In a vane actuator's chamber, 17 mm across and 7.5 mm long, this fixed piece fills the part of the circle that the vane doesn't use, stops the vane at both ends and carries the seal between the two air sides. With angles from the right and the vane swinging 60° either side of 270°, two 2 mm pins run through the chamber 6.1 mm from the axis at 15° and 165°, and air enters through the rear wall by 1.2 mm holes 6 mm out at 65° and 115°; the vane is 3 mm thick on a 7.5 mm hub. The seal is a rubber frame standing at 90°, 1 mm thick with 1.2 mm bars, squeezed 0.15 mm all round against bore, hub and end walls, the pressure is up to 0.6 MPa, and 2,000 are needed a year.

Windows, groove and stop faces in one small piece suit injection moulding, and acetal takes the vane's repeated landing and the grease. Everything is open along the shaft's direction, including the seal's groove, so the mould needs no side cores. Outside the groove and pin holes, the walls have 0.5° of draft.

The outside is 16.8 mm and the length 7.35 mm, so it slides in freely and the rubber does the sealing. The stop faces lie parallel to the vane's sides but for the draft, so it lands almost flat.

Air passes from each inlet through a window, then along a 0.55 mm gap round the hub to the vane. Between the windows a rib 3.1 mm wide carries the 1.3 mm groove, with about 0.9 mm of wall on each side. The rib reaches to about 0.2 mm from the hub and backs the seal there. Pin holes of 2.1 mm slip over the pins.

CAD program (CadQuery, mm):

```python
"""Stopper. A shell with a rib for the seal and a block at each end, less the room that the vane sweeps."""

import math
import cadquery as cq

SWING = 120
CHAMBER_D, CHAMBER_LENGTH = 17, 7.5
HUB_D = 7.5
JACKET_THICKNESS = 3
STOPPER_BORE, STOPPER_D, STOPPER_LENGTH, DRAFT = 8.6, 16.8, 7.35, 0.5
STOPPER_FILLET, GROOVE_FILLET = 0.3, 0.15
WINDOW_D, WINDOW_ANGLE = 13.4, 50  # air passes from each inlet through a window and along the hub
RIB_WIDTH, RIB_R = 3.1, 3.9
STOP_PIN_R, STOP_PIN_ANGLES, STOP_PIN_HOLE = 6.1, (15, 165), 2.1  # two dowels pass through the stopper and keep it from turning
FRAME_BAR = 1.2
FRAME_GROOVE = 1.3
FRAME_SQUEEZE = 0.15


def polar(radius, angle):
    return radius * math.cos(math.radians(angle)), radius * math.sin(math.radians(angle))


def stop_pins():
    return [polar(STOP_PIN_R, a) for a in STOP_PIN_ANGLES]


def frame_window():
    """Inner and outer radius, and length, of the stopper's waist inside its seal."""
    depth = FRAME_BAR - FRAME_SQUEEZE
    return HUB_D / 2 + depth, CHAMBER_D / 2 - depth, CHAMBER_LENGTH - 2 * depth


def waist_groove():
    """The seal's way round the stopper."""
    inner, outer, waist = frame_window()
    middle = (0, (inner + outer) / 2, STOPPER_LENGTH / 2)
    window = cq.Workplane().box(FRAME_GROOVE, outer - inner, waist).translate(middle)
    return (
        cq.Workplane()
        .box(FRAME_GROOVE, outer - inner + 2 * FRAME_BAR, waist + 2 * FRAME_BAR)
        .translate(middle)
        .cut(window)
        .edges("|Y or |Z")
        .edges(cq.selectors.BoxSelector((-FRAME_GROOVE, inner - 0.1, 0), (FRAME_GROOVE, outer + 0.1, STOPPER_LENGTH)))
        .fillet(GROOVE_FILLET)
    )


def jacket_angle(radius):
    """Where the right end face of the stopper, beside the vane's jacket, meets a circle round the hub."""
    return SWING / 2 - 90 + math.degrees(math.asin(JACKET_THICKNESS / 2 / radius))


def stopper_profile():
    """The shell with its end blocks and rib, open to the hub and the windows over the inlets."""
    shell_r, bore_r, window_r = STOPPER_D / 2, STOPPER_BORE / 2, WINDOW_D / 2
    shell_end, bore_end = jacket_angle(shell_r), jacket_angle(bore_r)
    window_end = 90 - WINDOW_ANGLE
    rib_end = math.degrees(math.acos(RIB_WIDTH / 2 / window_r))
    bore_middle = (bore_end + window_end) / 2
    window_middle = (window_end + rib_end) / 2
    outline = (
        cq.Workplane()
        .moveTo(*polar(shell_r, shell_end))
        .threePointArc((0, shell_r), polar(shell_r, 180 - shell_end))
        .lineTo(*polar(bore_r, 180 - bore_end))
        .threePointArc(polar(bore_r, 180 - bore_middle), polar(bore_r, 180 - window_end))
        .lineTo(*polar(window_r, 180 - window_end))
        .threePointArc(polar(window_r, 180 - window_middle), polar(window_r, 180 - rib_end))
        .lineTo(-RIB_WIDTH / 2, RIB_R)
        .lineTo(RIB_WIDTH / 2, RIB_R)
        .lineTo(*polar(window_r, rib_end))
        .threePointArc(polar(window_r, window_middle), polar(window_r, window_end))
        .lineTo(*polar(bore_r, window_end))
        .threePointArc(polar(bore_r, bore_middle), polar(bore_r, bore_end))
        .close()
    )
    return cq.Sketch().face(outline.val()).vertices().fillet(STOPPER_FILLET).reset()


stopper = (
    cq.Workplane()
    .placeSketch(stopper_profile())
    .extrude(STOPPER_LENGTH, taper=DRAFT)
    .pushPoints(stop_pins())
    .circle(STOP_PIN_HOLE / 2)
    .cutBlind(STOPPER_LENGTH)
    .cut(waist_groove())
)

result = stopper
```
